The tool's cables leave a card cage close to its base plate and need something to be tied to. Three posts under the plate will do, so 600 a year. Each is held by an M5 socket screw that passes through the post and the 4 mm plate, whose hole is 5.5 mm, into a thread 10.5 mm deep. The screw's head is 8.5 mm in diameter. A cable tie 3.6 mm wide goes round the post and must not slide off the free end when somebody tugs a cable, say with 50 N. No sharp edges, please: hands and jackets rub against it.

A round post lets the tie pull from any side, so it is turned from acetal rod, which is smooth against cable jackets.

Next to the plate is a straight neck, 11.4 mm in diameter and 6 mm long, with room for the 3.6 mm tie. Beyond it the post swells to 13.4 mm, and that 1 mm rise all round keeps the tie on. It then tapers toward 11 mm at the tip. A bare rim there would be a corner of 112°, just where hands and jackets rub, so it is rounded to 0.5 mm. That leaves a flat 10.3 mm across, still wider than the screw's head.

The screw takes the tug, and the acetal is simply clamped. The bore is 5.5 mm, which leaves a wall of almost 3 mm at the neck. With a length of 14.5 mm, a standard 25 mm screw goes 6.5 mm into the thread and does not bottom.

The part in FreeCAD (millimetres):

```python
"""Base post, drawn upside down: Z = 0 lies against the plate's underside, and +Z points down to the free end."""

import FreeCAD as App
import Part
from FreeCAD import Vector

BASE_POST_L = 14.5
CLEAR = {2.5: 2.9, 3: 3.4, 4: 4.5, 5: 5.5, 6: 6.6, 8: 9}


def turned(points):
    """Revolves an outline of (radius, z) points into a solid."""
    path = [Vector(r, 0, z) for r, z in points]
    face = Part.Face(Part.makePolygon(path + path[:1]))
    return face.revolve(Vector(0, 0, 0), Vector(0, 0, 1), 360)


post = turned([(CLEAR[5] / 2, 0), (5.7, 0), (5.7, 6), (6.7, 9.5), (6.7, 11.5), (5.5, BASE_POST_L), (CLEAR[5] / 2, BASE_POST_L)])
rim = [e for e in post.Edges if isinstance(e.Curve, Part.Circle) and abs(e.Curve.Radius - 5.5) < 0.01]
post = post.makeFillet(0.5, rim)  # the tip's rim, where hands and jackets rub

result = post
Part.show(result)
```
